- Ends the right panel of an inverted-V tail and joins it to the left one at the top; the joint must come apart for transport.
- Datum: the apex, on the aircraft's centre plane. Distances run down the panel, or back from its leading edge.
- The panel slopes at 37.3° to the horizontal. Its section is 204 mm long and 20 thick.
- Skins, 0.8 mm thick, end 42.6 down.
- Spar: a 12 mm tube, 48 back, its end 18.6 down.
- Two metal vees bridge the joint, 24 and 112 back. Each leg is 36 long, 8 wide and 6 high, with an M3 thread 22 down.
- Load: about 70 N sideways across the joint at full elevator.
- Weather and sun. One per aircraft, 150 a year.

A slanted end face, an aerofoil outside and several blind sockets in one small piece suit sintered PA12; a mould would not pay at 150 a year. It is painted like the skins.

The end is mitred upright, so the two panels meet face to face on the centre plane. A spigot reaches 12 mm into the skins. With it, the spar's socket holds the tube over 36 mm, in a hole of 12.25 mm.

Each vee leg slides into a pocket with 0.4 mm of play on each side. An M3 screw enters from the outer face, through a 3.4 mm hole that leaves 0.2 mm of this play to use, so two panels can shift 0.4 mm either way against each other to line up. Its head sits in a 6.4 mm counterbore on 2 mm of plastic and draws the leg tight. The two screws share the 70 N.

The rest is hollowed from the spigot's side. Outer walls of 2 mm remain, 1 mm in the spigot, with solid webs round the spar and the two pockets.

CAD program (CadQuery, mm):

```python
"""Right apex block."""

import math
import cadquery as cq

TAIL_SKIN = 0.8
TAIL_ROOM = TAIL_SKIN + 0.2  # skin and glue line
SEAM = 0.08  # half the glue line between two half shells
CLEAR = {2.2: 2.5, 2.9: 3.2, 3: 3.4, 4: 4.5, 5: 5.5, 6: 6.6}  # clearance holes
TAIL_SPAR = (12, 1)
BOOM_Y = 648
TAIL_CHORD, TAIL_ANGLE, TAIL_HALF, TAIL_NOSE, TAIL_EDGE = 204, 37.3, 10, 52, 0.85
TAIL_LENGTH = BOOM_Y / math.cos(math.radians(TAIL_ANGLE))
TAIL_SKIN_RUN = (24, 772)
TAIL_SPAR_X = -48
APEX_X, APEX_LEG, APEX_SCREW, APEX_PLAY = (-24, -112), (36, 8, 6), 22, 0.4  # the play lies on each side of a leg


def sin(a):
    return math.sin(math.radians(a))


def cos(a):
    return math.cos(math.radians(a))


def tan(a):
    return math.tan(math.radians(a))


def tail_face(inset=0, tail=TAIL_CHORD):
    """Half the tail's section: points round the elliptic nose, and the far end of the flat behind it."""
    points = []
    for k in range(21):
        t = (90 + TAIL_RUNOUT) * k / 20
        nx, ny = TAIL_HALF * cos(t), TAIL_NOSE * sin(t)
        size = math.hypot(nx, ny)
        points.append((TAIL_NOSE * (cos(t) - 1) - inset * nx / size, TAIL_HALF * sin(t) - inset * ny / size))
    return points, (-tail, TAIL_EDGE + (TAIL_CHORD - tail) * tan(TAIL_WEDGE) - inset / cos(TAIL_WEDGE))


def tail_section(y0, y1, inset=0, tail=TAIL_CHORD):
    """The tail's section, upright across the span, from y0 to y1."""
    nose, end = tail_face(inset, tail)
    points = [(x, -y) for x, y in nose[:0:-1]] + nose
    return (
        cq.Workplane("XZ", origin=(0, y0, 0))
        .spline(points, parameters=list(range(len(points))))
        .lineTo(*end)
        .lineTo(end[0], -end[1])
        .close()
        .extrude(y0 - y1)
    )


_reach = ((TAIL_CHORD - TAIL_NOSE) / TAIL_NOSE, TAIL_EDGE / TAIL_HALF)
TAIL_RUNOUT = math.degrees(math.asin(1 / math.hypot(*_reach)) - math.atan2(_reach[1], _reach[0]))  # where the flat leaves the ellipse
TAIL_WEDGE = math.degrees(math.atan(TAIL_HALF / TAIL_NOSE * tan(TAIL_RUNOUT)))
TAIL_SPAR_RUN = (-12, TAIL_SKIN_RUN[1] + 24)


def make_right_apex_block():
    """The mitred top of a tail panel, with sockets for the two joiners.

    The origin is the leading edge at the panel's foot, 814.6 from the apex: x runs forward, y up the panel to the apex, z out of its outer face.
    """
    start = TAIL_SKIN_RUN[1] + 2 * SEAM

    # the block and its tongue inside the skin, cut off at the mitre
    apex = tail_section(start, TAIL_LENGTH + 12).union(
        tail_section(start - 12, start, TAIL_ROOM, TAIL_CHORD - 24)
    )
    mitre = cq.Plane(origin=(0, TAIL_LENGTH, 0), xDir=(1, 0, 0), normal=(0, -cos(TAIL_ANGLE), sin(TAIL_ANGLE)))
    apex = apex.cut(cq.Workplane(mitre).workplane(offset=0.05).rect(500, 100).extrude(-40))

    # hollow cells between the webs
    cells = tail_section(start - 13, TAIL_LENGTH - 9, TAIL_ROOM + 1, TAIL_CHORD - 34)
    webs = [(x, APEX_LEG[1] + 4) for x in APEX_X] + [(TAIL_SPAR_X, TAIL_SPAR[0] + 3), (0, 8)]
    for x, width in webs:
        cells = cells.cut(cq.Workplane("XY", origin=(x, TAIL_LENGTH, 0)).box(width, 200, 40))
    apex = apex.cut(cells)

    # socket for the spar
    spar = (
        cq.Workplane("XZ", origin=(TAIL_SPAR_X, start - 13, 0))
        .circle((TAIL_SPAR[0] + 0.25) / 2)
        .extrude(start - 13 - (TAIL_SPAR_RUN[1] + 0.2))
    )
    apex = apex.cut(spar)

    # sockets for the joiners' legs, and their screws
    for x in APEX_X:
        leg = cq.Workplane("XY", origin=(x, TAIL_LENGTH - APEX_LEG[0] - 0.5, -APEX_LEG[2] / 2 - 0.3)).box(
            APEX_LEG[1] + 2 * APEX_PLAY, APEX_LEG[0] + 12.5, APEX_LEG[2] + 0.3, centered=(True, False, False)
        )
        screw = cq.Workplane("XY", origin=(x, TAIL_LENGTH - APEX_SCREW, APEX_LEG[2] / 2 + 2))
        shank = screw.workplane(offset=-3).circle(CLEAR[3] / 2).extrude(4)
        head = screw.circle(6.4 / 2).extrude(8)
        apex = apex.cut(leg).cut(shank).cut(head)
    return apex


result = make_right_apex_block()
```
